When the carriage of a stone polisher overruns, something under its deck has to meet the rubber buffer at either end of the beam. The buffers are 30 mm across and centred 53.5 mm below the deck's underside, with the beam's top at 73.5 mm; their faces are 3,050 mm apart for a travel of 3,000, and the 20 mm deck has two 9 mm holes, 12 mm to either side of the middle along the travel. The drive can push with 5.5 kN, the place is covered but damp, and 60 a year are wanted.

Buffer spacing less travel leaves 50 mm, so the block is 50 mm long along the travel and serves both ends. It is 30 mm wide, like the buffer, and can be sawn from 30 x 50 mm S235 flat bar with no machined faces.

At 70 mm high it ends 3.5 mm above the beam. The buffer spans 38.5 to 68.5 mm below the deck, so its whole face is met.

The push bends the block at the deck with 5,500 x 53.5 = 294 N m. On a section 30 wide and 50 deep that is 24 MPa. Two M8 threads, 14 mm deep, hold it from above. The more loaded screw sees 294,000 x 37 / (37² + 13²) = 7.1 kN, well under its tightening force of about 17 kN. The block is painted against the damp.

The part in CadQuery (millimetres):

```python
"""Carriage striker. Its origin is at the block's middle: the deck's underside lies on z = 35, and y runs along the travel."""

import cadquery as cq

COARSE = {3: 0.5, 4: 0.7, 5: 0.8, 6: 1, 8: 1.25, 10: 1.5, 12: 1.75, 16: 2, 20: 2.5}
STRIKER, STRIKER_HOLES = (30, 50), [(0, -12), (0, 12)]
CARRIAGE_STRIKER_H = 70


def tap(body, m, points, depth):
    """Tapped blind holes in the top face, drilled three pitches deeper."""
    pitch = COARSE[m]
    core = round(m - pitch + 0.01, 1)
    return (
        body.faces(">Z")
        .workplane(origin=(0, 0, 0))
        .pushPoints(points)
        .cboreHole(core, m, depth, depth + 3 * pitch)
    )


def striker(high):
    lug = cq.Workplane("XY").box(*STRIKER, high)
    return tap(lug, 8, STRIKER_HOLES, 14)


def make_carriage_striker():
    return striker(CARRIAGE_STRIKER_H)


result = make_carriage_striker()
```
